Inside a drone motor two ball bearings carry a hollow shaft. This ring keeps their inner rings apart. It is dropped in before the upper bearing, and the shaft is then pressed down through everything, so the ring must already lie central, out of sight.

Heights are from the lower bearing's top face:
- Upper bearing's underside at 5.5 mm.
- Shaft 15.005 mm in diameter.
- Inner rings 17.9 mm outside; the standing outer rings begin at 18.4 mm and must not be touched.
- The housing's bore between the bearings is 22 mm, up to 4.5 mm; above that a wave spring lies round the ring, 21.6 mm inside.
- Speed up to 4,220 rpm, in damp air.
- 400 a year.

Length is what matters here, so I turn the ring from 303 stainless bar and face it to 5.5 mm. The steel takes the pressing force and doesn't rust in damp air.

The body is 17.8 mm outside, so its ends bear on the inner rings only. The bore of 15.1 mm clears the shaft by about 0.1. On its own such a ring could slip sideways by 2 mm in the housing and stop the shaft. A flange of 21.7 mm prevents that: it leaves 0.15 mm a side in the 22 mm bore, and a 0.4 mm chamfer at the upper end of the ring's own bore takes up that offset as the shaft comes down.

The flange lies between 1.2 and 2.7 mm up. There it runs clear of the lower bearing's standing ring, and stays 1.8 mm below the wave spring.

CAD program (build123d, mm):

```python
"""Bearing spacer."""

from build123d import *

BEARING = (15, 24, 5)  # 6802
BEARING_Z = (3.5, 14)
INNER_RING_D = 17.8
SPACER_FLANGE = (21.7, 1.2, 2.7)


def outline(points, plane=Plane.XY):
    """A polygon; a third number rounds that corner."""
    points = list(points)
    if sum(a[0] * b[1] - a[1] * b[0] for a, b in zip(points, points[1:] + points[:1])) < 0:
        points.reverse()
    with BuildSketch(plane) as sketch:
        Polygon(*[p[:2] for p in points], align=None)
        for x, y, radius in [p for p in points if len(p) == 3]:
            fillet(sketch.vertices().sort_by_distance((x, y, 0))[0], radius)
    return sketch.sketch


def turn_z(profile):
    """Revolves (radius, z) points."""
    revolve(outline(profile, Plane.XZ), Axis.Z)


SPACER_BORE, SPACER_L = BEARING[0] + 0.1, BEARING_Z[1] - BEARING_Z[0] - BEARING[2]
SPACER_OUTSIDE = [(INNER_RING_D / 2, SPACER_L), (INNER_RING_D / 2, SPACER_FLANGE[2]), (SPACER_FLANGE[0] / 2, SPACER_FLANGE[2]), (SPACER_FLANGE[0] / 2, SPACER_FLANGE[1]),
                  (INNER_RING_D / 2, SPACER_FLANGE[1]), (INNER_RING_D / 2, 0)]
SPACER_INSIDE = [(SPACER_BORE / 2 + 0.4, SPACER_L), (SPACER_BORE / 2, SPACER_L - 0.4), (SPACER_BORE / 2, 0)]

with BuildPart() as spacer:
    turn_z(SPACER_OUTSIDE + SPACER_INSIDE[::-1])

result = spacer.part
```
